The mower's cutter motor rides in a round cup that moves 40 mm up and down. Design what guides it. Datum: the plane you land on, z up, angles from the mower's right.

You stand on six bosses at 68 mm radius, every 60° from 0°, with pilots for 4.2 mm screws. A 4 mm pin at 90° on that radius locates you. The cup, in PBT-GF30, is 83 mm across, with keys 4.2 wide and 2.2 proud at 0, 90 and 180°. Play: 0.2 mm a side. At its lowest it lands on you at z = 27.5. At its highest its underside is at z = -23.5, with wider parts just below. Its two cables, 4.5 and 3 mm thick, leave side by side at 270°, above z = 7.

A rubber flange lies under you; its bead at 61 mm radius needs even pressure. Below the datum, keep within 48 mm radius. A steel hanger stands on you at 63 mm radius, 40° and 220°, z = 19, with a 4.2 mm screw at each, pressing down with 17 N, 320 N in a parcel drop.

Damp, dry-running, 20,000 a year.

The cup must slide dry and without tilting, in the damp. Acetal slides well on glass-filled PBT and takes up little water.

The bore is 83.4 mm and 50 mm long, from z = -22.5 to 27.5. The play then tilts the cup by at most 0.4 mm in 50. A moulded bore needs draft: 0.6° over 50 mm would open it by 1 mm, far more than the play allows. So it is moulded with draft and then bored parallel. The three keyways keep their draft, with 0.2 mm a side at the tight end, and thicker pads outside them restore the wall.

A 3 mm flange takes the six screws. They stand 68 mm apart, so a ring-shaped rib directly above the rubber's bead, with six radial ribs, keeps the pressure even between them.

Two 9 mm posts rise to z = 19 for the hanger. A notch at 270° runs down to z = 5 and lets the cables through at the lowest cut.

The model, in CadQuery:

```python
"""Cup guide. z is the height above the lawn: the plane on which the guide lands is at z = 112.5, GUIDE_FLANGE."""

import math
import cadquery as cq

CUT_HEIGHT, LIFT = 40, 20  # blades above the lawn, and their travel each way
WALL = 3
WELL_TOP = 108
GUIDE_SCREW_R = 68
GUIDE_SCREWS = 6
WELL_PIN, WELL_PIN_AT = 4, (0, GUIDE_SCREW_R)
CUP_R = 41.5
CUP_FLANGE_R = 44
CUP_STOP = 120
CUP_KEYS, CUP_KEY_W, GUIDE_BORE = (0, 90, 180), 4.2, 2 * CUP_R + 0.4  # the keys let the cup in one way only
BELLOWS_FLANGE = 1.5
BEAD_TOP_R = 61
GUIDE_FOOT, GUIDE_FLANGE, GUIDE_TOP = 90, WELL_TOP + WALL + BELLOWS_FLANGE, CUT_HEIGHT - LIFT + CUP_STOP
YOKE_SCREW_R = 63
YOKE_TURN = 40
YOKE_FOOT = GUIDE_FLANGE + 19
PILOT = {4.2: 3.35, 3.5: 2.8, 2.9: 2.3}
CLEAR = {4.2: 4.6, 4: 4.5, 3.5: 3.9, 2.9: 3.2}
SLIP = 0.6
ROOT = 1  # radius at the foot of the ring-shaped rib; barrel and flange meet in half their thickness


def lean(draft, height):
    return math.tan(math.radians(draft)) * abs(height)


def block(w, l, z0, z1, draft=1.0):
    """A drafted pad or pocket that measures w by l at z0 and narrows toward z1."""
    less = 2 * lean(draft, z1 - z0)
    return (
        cq.Workplane("XY", origin=(0, 0, z0))
        .rect(w, l)
        .workplane(offset=z1 - z0)
        .rect(w - less, l - less)
        .loft(ruled=True)
    )


def peg(d, z0, z1, draft=1.0):
    """A drafted boss or hole, d across at z0, that narrows toward z1."""
    high = abs(z1 - z0)
    cone = cq.Solid.makeCone(d / 2, d / 2 - lean(draft, high), high, cq.Vector(0, 0, z0), cq.Vector(0, 0, (z1 - z0) / high))
    return cq.Workplane(obj=cone)


def ring(piece, r, turns):
    """Copies of a piece at radius r, turned about z."""
    places = [cq.Location((0, 0, 0), (0, 0, 1), turn) * cq.Location((r, 0, 0)) for turn in turns]
    return cq.Workplane("XY").newObject([piece.val().moved(place) for place in places])


z = GUIDE_FLANGE
barrel_r = GUIDE_BORE / 2 + 3
flange_r = GUIDE_SCREW_R + 6.5
rib_half = 1.2 - 0.2 * (WALL - 1) / 11  # half the rib's thickness where it meets the flange

# barrel, flange, and a rib over the bellows' bead
guide = (
    cq.Workplane("XZ")
    .polyline(
        [
            (0, GUIDE_FOOT),
            (barrel_r - lean(SLIP, z - GUIDE_FOOT), GUIDE_FOOT),
            (barrel_r, z),
            (flange_r, z),
            (flange_r - lean(1, WALL), z + WALL),
            (BEAD_TOP_R + rib_half, z + WALL),
            (BEAD_TOP_R + 1, z + 12),
            (BEAD_TOP_R - 1, z + 12),
            (BEAD_TOP_R - rib_half, z + WALL),
            (barrel_r - lean(SLIP, WALL), z + WALL),
            (barrel_r - lean(SLIP, GUIDE_TOP - z), GUIDE_TOP),
            (0, GUIDE_TOP),
        ]
    )
    .close()
    .revolve(360, (0, 0), (0, 1))
)
guide = (
    guide.edges("%CIRCLE")
    .filter(lambda e: e.radius() < barrel_r + 0.1 and z - 0.1 < e.Center().z < z + WALL + 0.1)
    .fillet(WALL / 2)
)
guide = (
    guide.edges("%CIRCLE")
    .filter(lambda e: abs(e.radius() - BEAD_TOP_R) < 2 and abs(e.Center().z - z - WALL) < 0.1)
    .fillet(ROOT)
)

# pads behind the keyways
for end in (GUIDE_FOOT, GUIDE_TOP):
    guide = guide.union(ring(block(6.6, 10.4, z, end, SLIP), CUP_R + 2.4, CUP_KEYS))

# webs and screw holes
screw_turns = [360 * k / GUIDE_SCREWS for k in range(GUIDE_SCREWS)]
guide = guide.union(ring(block(18, 2, z + 1, z + 12), GUIDE_SCREW_R - 16, screw_turns))
guide = guide.cut(
    cq.Workplane("XY", origin=(0, 0, z))
    .polarArray(GUIDE_SCREW_R, 0, 360, GUIDE_SCREWS)
    .circle(CLEAR[4.2] / 2)
    .extrude(WALL)
)

# bosses for the yoke
yoke_turns = (YOKE_TURN, YOKE_TURN + 180)
guide = guide.union(ring(peg(9, z + 1, YOKE_FOOT, SLIP), YOKE_SCREW_R, yoke_turns))
guide = guide.cut(ring(peg(PILOT[4.2], YOKE_FOOT, z + WALL, SLIP), YOKE_SCREW_R, yoke_turns))

guide = guide.cut(
    cq.Workplane("XY", origin=(0, 0, z)).center(*WELL_PIN_AT).circle((WELL_PIN + 0.2) / 2).extrude(WALL)
)

# bore, with a chamfer at its upper mouth
guide = guide.cut(
    cq.Workplane("XZ")
    .polyline(
        [
            (0, GUIDE_FOOT),
            (GUIDE_BORE / 2, GUIDE_FOOT),
            (GUIDE_BORE / 2, GUIDE_TOP - 0.5),
            (GUIDE_BORE / 2 + 0.5, GUIDE_TOP),
            (0, GUIDE_TOP),
        ]
    )
    .close()
    .revolve(360, (0, 0), (0, 1))
)

# keyways, and a notch for the motor's cables
grow = 0.2 + lean(SLIP, GUIDE_TOP - GUIDE_FOOT)
keyway = block(
    2 * (CUP_FLANGE_R - CUP_R) - 0.6 + 2 * grow, CUP_KEY_W + 2 * grow, GUIDE_TOP, GUIDE_FOOT, SLIP
)
guide = guide.cut(ring(keyway, CUP_R, CUP_KEYS))
guide = guide.cut(block(13, 12, GUIDE_TOP, GUIDE_FLANGE + 5, 2).translate((0, -CUP_R - 1, 0)))

result = guide
```
